Design the upper half of the mount that carries a drone's rotor motor and speed controller on the end of a 35 mm carbon tube, which stops 40 mm short of the rotor axis; positions run from that axis, inboard negative, and heights from the tube's centre line. The motor's 58 mm foot sits at height 22 with a 28.95 mm spigot 2.5 mm deep, M4 threads at ±16, ±16 and phase leads through an 18 × 8 mm slot at -22.5, while the controller's 96 × 44 mm housing stands at the same height from -146 to -50, with M3 screws at -141 and -55, ±17 across, and leads dropping at about -71. Lower clamp halves pull up with M4 screws at -130, -102, -34 and 34, ±21.5 across, a 4 mm dowel enters the tube from above at -140, and the rotor gives 230 N of lift and 11 N m of torque, in spray, on 1,600 mounts a year.

Motor and controller want one flat deck, and the tube wants a half bore along the same line. That is a constant section, so I extrude it in 6063-T6, saw it to 190 mm and mill only the holes. At 1,600 a year a die of its own is reasonable.

The section is 52 mm wide, which leaves 2.5 mm outside the clamp threads. The deck at height 22 is about 43 mm wide between its rounded edges, nearly as wide as the controller, and 4.5 mm thick over the bore. From -146 to -40 the saddle lies on 106 mm of tube.

A 29 mm hole centres the motor. Its screws come from below, with heads seated at height 15, so 7 mm of metal is clamped. The 18 × 8 slot passes the phase leads, and a 32 × 18 one serves the controller. Clamp threads are 11 mm deep. The dowel presses into a hole at -140, which sets the saddle's angle and its place along the tube.

The part in CadQuery (millimetres):

```python
"""Motor saddle."""

import cadquery as cq

CLEAR = {2: 2.4, 3: 3.4, 4: 4.5, 5: 5.5, 6: 6.6}
PITCH = {2: 0.4, 3: 0.5, 4: 0.7, 5: 0.8, 6: 1, 8: 1, 10: 1}  # M8 and M10 are fine threads
LEAD_IN = 0.5
DOWEL_PRESS = 0.03
ARM_D = 35
MOUNT_X, MOUNT_W, MOUNT_TOP = (-146, 44), 52, 22
SADDLE_SIDE = 15
SADDLE_DECK_W = 44
MOUNT_PIN_X, MOUNT_PIN = -140, (4, 8)  # the dowel that clocks and stops the saddle on the tube
STRAP_SCREW_X = (-130, -102)
CAP_SCREW_X = (-34, 34)
CLAMP_Y = 21.5
LEAD_SLOT, PHASE_X, PHASE_SLOT = (-71, 32, 18), -22.5, (18, 8)
MOTOR_SCREW_XY, MOTOR_SCREW_SEAT, MOTOR_SCREW_HEAD = 16, 15, 8
CLAMP_THREAD = 11
ESC_THREAD = 7
ESC_X = (-146, -50)
ESC_SCREW = (43, 17)
ESC_MID = sum(ESC_X) / 2
BASE_PILOT = (29, 19.5)
SIDES = (1, -1)


def tapped(places, z, d, depth, direction):
    """Blind threads, drilled three pitches deeper."""
    return (
        cq.Workplane("XY", origin=(0, 0, z))
        .pushPoints(places)
        .circle(d / 2)
        .extrude(direction * depth)
        .pushPoints(places)
        .circle((d - PITCH[d]) / 2)
        .extrude(direction * (depth + 3 * PITCH[d]))
    )


def grid(x, y, middle=0):
    return [(middle + a * x, b * y) for a in SIDES for b in SIDES]


CLAMP_SCREWS = [(x, side * CLAMP_Y) for x in STRAP_SCREW_X + CAP_SCREW_X for side in SIDES]
MOTOR_SCREWS = grid(MOTOR_SCREW_XY, MOTOR_SCREW_XY)
ESC_SCREWS = grid(*ESC_SCREW, ESC_MID)


def saddle_body():
    length = MOUNT_X[1] - MOUNT_X[0]
    end = cq.Workplane("YZ", origin=(MOUNT_X[0], 0, 0))
    block = (
        end.polyline([
            (MOUNT_W / 2, 0),
            (MOUNT_W / 2, SADDLE_SIDE),
            (SADDLE_DECK_W / 2, MOUNT_TOP),
            (-SADDLE_DECK_W / 2, MOUNT_TOP),
            (-MOUNT_W / 2, SADDLE_SIDE),
            (-MOUNT_W / 2, 0),
        ])
        .close()
        .extrude(length)
        .edges("|X").edges(">>Z[1]").fillet(3)
        .edges("|X").edges(">Z").fillet(1)
        .edges("|X").edges("<Z").fillet(0.5)
    )
    tube = cq.Workplane("YZ", origin=(MOUNT_X[0], 0, 0)).circle(ARM_D / 2).extrude(length)
    return block.cut(tube)


def lead_slot():
    x, length, width = LEAD_SLOT
    return (
        cq.Workplane("XY")
        .box(length, width, MOUNT_TOP, centered=(True, True, False))
        .edges("|Z")
        .fillet(4)
        .translate((x, 0, 0))
    )


def phase_slot():
    return cq.Workplane("XY").center(PHASE_X, 0).slot2D(*PHASE_SLOT, 90).extrude(MOUNT_TOP)


pin_hole = MOUNT_PIN[0] - DOWEL_PRESS
top = cq.Workplane("XY", origin=(0, 0, MOUNT_TOP))
motor_seats = cq.Workplane("XY").pushPoints(MOTOR_SCREWS).circle(MOTOR_SCREW_HEAD / 2).extrude(MOTOR_SCREW_SEAT)

saddle = (
    saddle_body()
    .copyWorkplane(top)
    .pushPoints([(0, 0)])
    .cskHole(BASE_PILOT[0], BASE_PILOT[0] + 2 * LEAD_IN, 90)
    .cut(lead_slot())
    .cut(phase_slot())
    .copyWorkplane(top)
    .pushPoints(MOTOR_SCREWS)
    .hole(CLEAR[4])
    .cut(motor_seats)
    .cut(tapped(ESC_SCREWS, MOUNT_TOP, 3, ESC_THREAD, -1))
    .cut(tapped(CLAMP_SCREWS, 0, 4, CLAMP_THREAD, 1))
    .copyWorkplane(top)
    .pushPoints([(MOUNT_PIN_X, 0)])
    .cskHole(pin_hole, pin_hole + 2 * LEAD_IN, 90)
)

result = saddle
```
